Inside each powered finger a short shaft joins a bevel gear to a worm. Heights are from the worm's middle, upward toward the bevel.

- Worm: 3 mm bore, from −3.8 to 3.8 mm. It must turn with the shaft.
- Bracket arms carry the shaft below, from −5.85 to −3.85 mm in a 3.5 mm hole, and above, from 3.85 to 5.85 mm in a 3 mm hole.
- Bevel gear: 2 mm bore with a flat 0.7 mm from its axis, back face at 5.9 mm.
- A fixed hardened screw end, 1 mm across, faces the shaft at 8.62 mm, inside the bevel.
- A grasp drives the shaft upward with up to 128 N while it turns; friction there costs grip.
- The worm is put between the arms first, and the shaft follows from below.

Ten shafts are needed a year.

Assembly from below sets the order of the diameters: each step upward is smaller. The lower journal is 3.46 mm, and its shoulder stops against the worm. Above it a 3.02 mm length presses into the worm's 3 mm bore, a 2.96 mm length runs in the upper arm, and a 1.97 mm end with a milled flat takes the bevel.

The upward thrust decides the top. If the worm's face rubbed on the arm, 128 N would drag at well over 1 mm radius. Instead the shaft ends in a point with a flat 0.87 mm across, 0.02 mm below the screw. It touches before the worm can reach the arm, and friction acts at about 0.3 mm radius. The pressure is 128 N on 0.59 mm², about 215 MPa, so I use 42CrMo4.

The whole shaft is 14.35 mm long. It is turned from bar and ground, because the press and running fits differ by only 0.06 mm.

The model, in build123d:

```python
"""Digit worm shaft."""

import math
from build123d import *

TIGHT = 0.02
RUNS = 0.04
MOTOR_FLAT, MOTOR_SHAFT_D, BONDED = 0.7, 2, 0.03  # the bevel's flat, from the axis, its bore, and the play in which it is bonded on
DIGIT_WORM_HALF = 3.8
DIGIT_WORM_BORE = 3
LOWER_JOURNAL = 3.5
POINT_Z = 8.6
POINT_EDGE = 0.55
BEVEL_BACK = 6.1
TUBE_Z = 12
BRACKET_ARM = 2
WINDOW_HALF = DIGIT_WORM_HALF + 0.05
ARM_Z = WINDOW_HALF + BRACKET_ARM


def outline(*corners):
    """A face through corners (u, v), or (u, v, radius) where a corner is rounded."""
    points, edges, ends = [Vector(c[0], c[1]) for c in corners], [], []
    for k, corner in enumerate(corners):
        here, radius = points[k], corner[2] if len(corner) > 2 else 0
        back, ahead = (points[k - 1] - here).normalized(), (points[(k + 1) % len(points)] - here).normalized()
        half = math.acos(max(-1, min(1, back.dot(ahead)))) / 2
        ends.append([here + way * radius / math.tan(half) for way in (back, ahead)])
        if radius:
            edges.append(Edge.make_three_point_arc(ends[-1][0], here + (back + ahead).normalized() * (radius / math.sin(half) - radius), ends[-1][1]))
    edges += [Edge.make_line(a[1], b[0]) for a, b in zip(ends, ends[1:] + ends[:1]) if (a[1] - b[0]).length > 1e-6]
    return Face(Wire(edges))


def block(xs, ys, zs):
    return Solid.make_box(abs(xs[1] - xs[0]), abs(ys[1] - ys[0]), abs(zs[1] - zs[0]), Plane((min(xs), min(ys), min(zs))))


def turned(profile):
    """The half section (radius, z) of a round piece, to be revolved about z."""
    return Plane.XZ * outline(*profile)


def d_flat(low, high):
    add(block((MOTOR_FLAT - BONDED / 2, 2), (-2, 2), (low, high)), mode=Mode.SUBTRACT)


def stepped(*steps, edge=0.2, point=None):
    """The half section of a shaft from its top down: steps are (diameter, top z), then the bottom z; point is a larger chamfer on top."""
    *rounds, bottom = steps
    points = [p for (d, top), end in zip(rounds, [r[1] for r in rounds[1:]] + [bottom]) for p in ((d / 2, top), (d / 2, end))]
    (r0, top), r1, point = points[0], points[-1][0], point or edge
    return [(0, top), (r0 - point, top), (r0, top - point), *points[1:-1], (r1, bottom + edge), (r1 - edge, bottom), (0, bottom)]


DIGIT_SHAFT_PROFILE = stepped((MOTOR_SHAFT_D - BONDED, POINT_Z), (DIGIT_WORM_BORE - RUNS, TUBE_Z - BEVEL_BACK), (DIGIT_WORM_BORE + TIGHT, DIGIT_WORM_HALF - 0.2),
                              (LOWER_JOURNAL - RUNS, -DIGIT_WORM_HALF), -ARM_Z + 0.1, point=POINT_EDGE)

with BuildPart() as shaft:
    revolve(turned(DIGIT_SHAFT_PROFILE), Axis.Z)
    d_flat(TUBE_Z - BEVEL_BACK, TUBE_Z)

result = shaft.part
```
